A water-cooled steel shaft lifts and turns the crucible in a silicon furnace. Its upper end rises into the hot zone and must be shielded there, or it draws heat from under the crucible.

- Shaft: 100 across for its top 400 mm, then a shoulder of 120
- A graphite rod, 130 across, stands on the shaft's top and must keep its seat
- All passes through holes of 150 without touching
- At the top of the stroke the shaft's end stands 295 above the insulation's collar round it
- Argon at low pressure, radiant heat from the heaters, up to 20 rpm
- Slips on from above before the rod is fitted; no load but its own weight
- 30 a year

Only insulation is wanted here, so a plain tube of ceramic fibre does it. It is sawn to length from a formed tube and needs no fastening: it stands on the shaft's shoulder and turns with it.

The bore of 101 slips over the 100 shaft. Outside it is 136, which gives a wall of 17.5 and leaves 7 mm all round in the 150 holes for a tube that is not quite true.

At 398 long it ends 2 mm below the shaft's top, so the graphite rod bears on steel and never on fibre. Raised fully, the shaft shows 295 mm above the insulation's collar. The sleeve covers that and reaches some 100 mm further down, so hardly any bare cooled steel faces the heaters.

The part in FreeCAD (millimetres):

```python
"""Shaft sleeve. Covers all of the cooled shaft that can rise above the bottom insulation."""

import FreeCAD as App
import Part
from FreeCAD import Vector

SHAFT_D = 100
SHAFT_SLEEVE_L = 400


def ring(outer, inner, lo, hi):
    base = Vector(0, 0, lo)
    return Part.makeCylinder(outer / 2, hi - lo, base).cut(Part.makeCylinder(inner / 2, hi - lo, base))


result = ring(136, SHAFT_D + 1, 0, SHAFT_SLEEVE_L - 2)
Part.show(result)
```
